At the tail of the slide's standing member we need a holder for the foot of the server's cable arm. The same piece stops the slide at home.

Take the line of its two rivets as datum; lengths run rearward. The 3 mm rivets sit 9 mm above and below mid-height in the member's 1 mm web, which ends at 8.5 mm; inside, the member is 33.6 mm high. The middle member's plastic end arrives at -8.5 mm, with its underside 1.3 mm above the web, and must stop there. The inner member must stop at +8.5 mm; its lower flange comes in about 9 mm below mid-height, 3 to 6 mm above the web.

The arm's foot needs a channel 5.5 mm wide, below mid-height and behind the inner member, with a notch from 50 to 57 mm. It loads the notch with 25 N, sideways or down. Clean indoor air; 200,000 a year.

One folded piece of 1.5 mm S355 can do all three jobs, so I blank and bend it in a progressive die and zinc plate it.

The base lies in the member's web on its two rivets. Its front edge is turned up by 30 degrees into a nose, which reaches the middle member's end at -8.5 mm. Behind the member the base narrows to a channel with walls 5.5 mm apart inside. The inner wall starts at 8.5 mm, and its toe is the inner member's stop. The outer wall has the arm's notch.

The weak place is the neck, just ahead of that toe, where the inner wall has not yet begun. The outer wall therefore runs on forward past the rivets, 6 mm high, so that the neck is an angle and not a flat strip. With 25 N at the notch, 46 mm away, it carries 1.15 N·m and about 160 MPa, under half of yield.

The part in FreeCAD (millimetres):

```python
"""Outer arm bracket. Its raised nose is the middle member's home stop, and the toe of its inner wall the inner member's.
The outer wall runs on inside the outer member, past the rivets, and stiffens the neck.
Drawn lying on the member's web: x runs down in the rack from mid-height, y rearward from the rivets' line, z off the web."""

import FreeCAD as App
import Part
from FreeCAD import Vector
from math import cos, radians, sin

PLATE, PLATE_R = 1.5, 1.2
CORNER = PLATE + PLATE_R
HOLE = 3.1
MIDDLE_Y = (25, 688)
INNER_Y = (22.8, 708)
GUIDE_HEAD = 3
TAIL_RIVETS = [(-9, 699.5), (9, 699.5)]
X, Y, Z = Vector(1, 0, 0), Vector(0, 1, 0), Vector(0, 0, 1)


def on_bend(edge, side, radius, angle):
    """Point of a bend's section, the sheet turning up by angle from the plate's edge towards side (1 or -1)."""
    return edge + side * radius * sin(radians(angle)), CORNER - radius * cos(radians(angle))


def prism(points, direction):
    """Solid swept along direction from the polygon through points."""
    return Part.Face(Part.makePolygon(points + points[:1])).extrude(direction)


def edges_along(shape, axis):
    """Straight edges of shape that run along axis."""
    return [e for e in shape.Edges if abs(e.tangentAt(e.FirstParameter).dot(axis)) > 0.999]


front, toe, rise = -4.5, INNER_Y[1] - TAIL_RIVETS[0][1], 30
nose = (TAIL_RIVETS[0][1] + front - MIDDLE_Y[1] - GUIDE_HEAD - CORNER * sin(radians(rise))) / cos(radians(rise))
inside, outside, top = 8, 16.5, 10.5

outline = [(CORNER - outside, front), (outside - CORNER, front), (outside - CORNER, 70), (inside + CORNER, 70), (inside + CORNER, toe - 2), (CORNER - outside, toe - 2)]
part = prism([Vector(x, y, 0) for x, y in outline], Z * PLATE)
part = part.makeFillet(1.5, [e for e in edges_along(part, Z) if e.CenterOfMass.y < 12 and e.CenterOfMass.x < 12])
for x, y in TAIL_RIVETS:
    part = part.cut(Part.makeCylinder(HOLE / 2, PLATE + 2, Vector(x, 0, -1)))

under = [Vector(-7, *on_bend(front, -1, CORNER, a)) for a in (0, rise / 2, rise)]
over = [Vector(-7, *on_bend(front, -1, PLATE_R, a)) for a in (rise, rise / 2, 0)]
slope = Vector(0, -cos(radians(rise)), sin(radians(rise))) * nose
section = Part.Wire([
    Part.Arc(*under).toShape(),
    Part.makePolygon([under[2], under[2] + slope, over[0] + slope, over[0]]),
    Part.Arc(*over).toShape(),
    Part.makeLine(over[2], under[0]),
])
raised_nose = Part.Face(section).extrude(X * 14)

bends = []
for x, side, ends in ((outside - CORNER, 1, (front, 70)), (inside + CORNER, -1, (toe, 66))):
    outer, inner = [
        [Vector(px, ends[0], pz) for px, pz in (on_bend(x, side, radius, a) for a in (0, 45, 90))]
        for radius in (CORNER, PLATE_R)
    ]
    section = Part.Wire([
        Part.Arc(*outer).toShape(),
        Part.makeLine(outer[2], inner[2]),
        Part.Arc(inner[2], inner[1], inner[0]).toShape(),
        Part.makeLine(inner[0], outer[0]),
    ])
    bends.append(Part.Face(section).extrude(Y * (ends[1] - ends[0])))

outline = [(toe, CORNER), (66, CORNER), (62, top), (24, top), (20.5, 6.8), (toe, 6.8)]
inner_wall = prism([Vector(inside, y, z) for y, z in outline], X * PLATE)
inner_wall = inner_wall.makeFillet(1, [e for e in edges_along(inner_wall, X) if e.CenterOfMass.z > top - 0.01])

outline = [(front, CORNER), (70, CORNER), (70, top), (57, top), (57, 6), (50, 6), (50, top), (22, top), (11, 6), (front, 6)]
outer_wall = prism([Vector(outside - PLATE, y, z) for y, z in outline], X * PLATE)
outer_wall = outer_wall.makeFillet(5, [e for e in edges_along(outer_wall, X) if e.CenterOfMass.y > 69 and e.CenterOfMass.z > 10])
outer_wall = outer_wall.makeFillet(1.5, [e for e in edges_along(outer_wall, X) if e.CenterOfMass.y < 58 and e.CenterOfMass.z > 5])

result = part.multiFuse([raised_nose] + bends + [inner_wall, outer_wall]).removeSplitter()
Part.show(result)
```
